Six of these stand between the floor and cover of an instrument base and carry a rotating tower.

- Distance between the two plates: 80 mm.
- Positions: on a 78 mm radius about the tower axis, every 60°.
- From above, an M5 screw enters by 10 mm; from below, another by 8 mm.
- A cable drum of 71 mm outside radius hangs on the same axis, inside the ring of posts, and must not be touched.
- Worst push on the tower: 57 N down one post.
- Tower forced against its stop: 16 N m of twist, shared by the six.
- Dry indoor air. 1,200 a year.

The drum settles the diameter. From the 78 mm radius there are 7 mm inward to it, so a 12 mm post leaves a 1 mm gap.

That is ample for strength. The twist gives 16 / 0.078 / 6 = 34 N across each post. With both ends held, the bending moment is 34 × 40 = 1,370 N mm, or about 8 MPa even at a section with the M5 hole. The 57 N down the post adds less than 1 MPa.

I use 6061-T6 round bar, sawn, then faced to 80 mm and tapped in a lathe collet. Facing matters because the six lengths together set how level the tower's bearing lies.

Both ends have the same M5 thread, 12 mm deep, so the 10 mm screw does not bottom and the post can go in either way up. Chamfers of 0.5 mm take the burr off the ends.

The model, in build123d:

```python
"""Post."""

import math
from build123d import *

PITCH = {2.5: 0.45, 3: 0.5, 4: 0.7, 5: 0.8, 6: 1, 8: 1, 16: 1}
DRILL_POINT, MOUTH, EDGE = 140, 0.3, 0.5  # carbide drills; chamfers of tapped holes and of turned ends
BASE_H = 87
FLOOR_T, TOP_T = 4, 3
POST_D, POST_H, POST_THREAD = 12, BASE_H - FLOOR_T - TOP_T, 12
UP = (Align.CENTER, Align.CENTER, Align.MIN)
FLIP = Rot(180, 0, 0)


def drilling(d, depth, thread=None, thread_depth=0):
    """A drilled hole down from z = 0 with the drill's point, and its thread at the major diameter."""
    tip = d / 2 / math.tan(math.radians(DRILL_POINT / 2))
    mouth = [(d / 2, -thread_depth), (thread / 2, -thread_depth), (thread / 2, -MOUTH), (thread / 2 + MOUTH, 0)] if thread else [(d / 2, 0)]
    with BuildPart() as hole:
        with BuildSketch(Plane.XZ):
            Polygon((0, 0), (0, -depth - tip), (d / 2, -depth), *mouth, align=None)
        revolve(axis=Axis.Z)
    return hole.part


def tapping(thread, thread_depth, depth=None):
    return drilling(thread - PITCH[thread], depth or thread_depth + 2 * PITCH[thread], thread, thread_depth)


with BuildPart() as post:
    Cylinder(POST_D / 2, POST_H, align=UP)
    chamfer(post.edges().filter_by(GeomType.CIRCLE), EDGE)
    with Locations(Pos(0, 0, POST_H), FLIP):
        add(tapping(5, POST_THREAD), mode=Mode.SUBTRACT)

result = post.part
```
